- Middle one of three nested gear wheels in a robot's elbow. It drives the shaft that bends the wrist.
- Places are measured along the forearm from the elbow axis.
- Driven by a 40-tooth pinion of module 2, 110 mm off the line, with teeth from 197 to 217.
- It runs inside the next larger wheel, on a 6811 bearing (55 x 72 x 9) at 230 and a 6810 (50 x 65 x 7) at 312. That wheel's bore is 72 mm up to 239, then 65 mm, and 57 mm beyond 357.
- It carries the outer ring of a 6006 bearing (55 mm outside) at 198 to 211 for the smaller wheel, whose 29 mm hub reaches forward to 305. From there only that wheel's 24 mm shaft runs on, out through the front.
- Its shaft enters from the front, from 362 back to 332, with 38 splines of module 1, at a pressure angle of 25 degrees, on a 38 mm bore.
- Up to 53 N m, both ways, at about 2,000 rpm; packed in grease.
- 300 a year.

Everything here is a matter of layers: one wheel turns round this one and another turns inside it. The pinion's distance gives 70 teeth, 18 mm wide. They carry 53 / 0.070 = 750 N, which is light for case-hardened 16MnCr5.

The outside steps down toward the front, so that both bearings go on from that end. A 59 mm shoulder stops the 6811 on its 55 mm seat. The hub then drops to 54 mm, so that the 6811 passes over it freely, and to a 50 mm seat for the 6810. Both seats are 0.012 mm over size, so the inner rings are tight and the outer ones can slide in the larger wheel.

Inside, a 42 mm bore leaves 6.5 mm round the smaller wheel's hub. The thinnest wall is 4 mm, under the 6810. From 320 on the bore closes to 38 mm for the broached splines, with a 2 mm cone at the mouth. The nose is 49.4 mm across and clears the larger wheel's splined bore by nearly 4 mm.

The part in FreeCAD (millimetres):

```python
"""Bend wheel."""

import math
import FreeCAD as App
import Part
from FreeCAD import Vector

TIGHT = 0.012
FREE = 0.015
BACKLASH = 0.12  # off each tooth
SPLINE_ANGLE, SPLINE_PLAY = 25, 0.04  # the play is a share of the module; the shop has no hob of 30 degrees
AXIS = Vector(0, 0, 1)


def polar(radius, angle, level):
    return Vector(radius * math.cos(math.radians(angle)), radius * math.sin(math.radians(angle)), level)


def flank(module, count, pressure=20, backlash=BACKLASH):
    """(radius, half the tooth's angle in degrees) up one flank of an involute tooth."""
    pitch = module * count / 2
    base, root, tip = pitch * math.cos(math.radians(pressure)), pitch - 1.25 * module, pitch + 1.05 * module

    def involute(r):
        angle = math.acos(base / r)
        return math.tan(angle) - angle

    half = (math.pi * module / 2 - backlash) / (2 * pitch) + involute(pitch)
    radii = [root + (tip - root) * share for share in (0, 0.1, 0.3, 0.6, 1)]
    return [(r, math.degrees(half - involute(r))) for r in radii]


BEARINGS = {"6006": (30, 55, 13), "6810": (50, 65, 7), "6811": (55, 72, 9)}  # bore, outside, width


def journal(name):
    return (BEARINGS[name][0] + TIGHT) / 2


def housing(name, play=FREE):
    return (BEARINGS[name][1] + play) / 2


# the wheel's teeth
module, count, start, end = 2, 70, 198, 216
tip_radius = module * (count / 2 + 1)
NEXT_WHEEL = 230  # where the next wheel's teeth start

# the splines in its hub
spline_module, spline_count, spline_tip, shoulder = 1, 38, 332, 362
hub_bore = spline_module * spline_count / 2
crest = spline_module * (spline_count + 1.9) / 2
socket_start = spline_tip - 12

BEND_STEADY = 312  # where the bearing begins

# the turned blank, as (radius, level)
profile = [
    (housing("6006"), start + 0.5), (housing("6006") + 0.5, start),
    (tip_radius, start), (tip_radius, end),
    (29.5, end), (29.5, NEXT_WHEEL),
    (journal("6811"), NEXT_WHEEL), (journal("6811"), 240),
    (27, 242), (27, BEND_STEADY),
    (journal("6810"), BEND_STEADY), (journal("6810"), BEND_STEADY + 8),
    (24.7, BEND_STEADY + 10), (24.7, shoulder - 0.5), (24.7 - 0.5, shoulder),
    (hub_bore + 2, shoulder), (hub_bore, shoulder - 2), (hub_bore, socket_start),
    (21, socket_start), (21, 211), (housing("6006"), 211),
]
points = [Vector(r, 0, z) for r, z in profile]
blank = Part.Face(Part.makePolygon(points + points[:1])).revolve(Vector(0, 0, 0), AXIS, 360)
# the seam goes where both a tooth gap and a spline groove take it away
blank.rotate(Vector(0, 0, 0), AXIS, 5.5 * 360 / count)

# the gaps that the hob cuts; the first tooth points along +x
side = flank(module, count)
near = [polar(r, half, start) for r, half in side]
far = [polar(r, 360 / count - half, start) for r, half in side]
outer = polar(side[-1][0] + module, 180 / count, start)
near_curve, far_curve = Part.BSplineCurve(), Part.BSplineCurve()
near_curve.interpolate(near)
far_curve.interpolate(far)
edges = [
    near_curve.toShape(),
    Part.LineSegment(near[-1], outer).toShape(),
    Part.LineSegment(outer, far[-1]).toShape(),
    far_curve.toShape(),
    Part.Arc(far[0], polar(side[0][0], 180 / count, start), near[0]).toShape(),
]
gap = Part.Face(Part.Wire(edges)).extrude(Vector(0, 0, end - start))
gaps = [gap.rotated(Vector(0, 0, 0), AXIS, 360 * i / count) for i in range(count)]
gear = blank.cut(Part.makeCompound(gaps))

# the broached splines, with straight flanks
(r0, a0), (r1, a1) = flank(spline_module, spline_count, SPLINE_ANGLE, -SPLINE_PLAY * spline_module)[-2:]
half = [(r, a0 + (a1 - a0) * (r - r0) / (r1 - r0)) for r in (hub_bore - 0.1 * spline_module, crest + 0.15 * spline_module)]
tooth = [(r, -a) for r, a in half] + half[::-1]
points = [polar(r, 360 * i / spline_count + a, socket_start) for i in range(spline_count) for r, a in tooth]
broach = Part.Face(Part.makePolygon(points + points[:1])).extrude(Vector(0, 0, shoulder - socket_start))

result = gear.cut(broach)
Part.show(result)
```
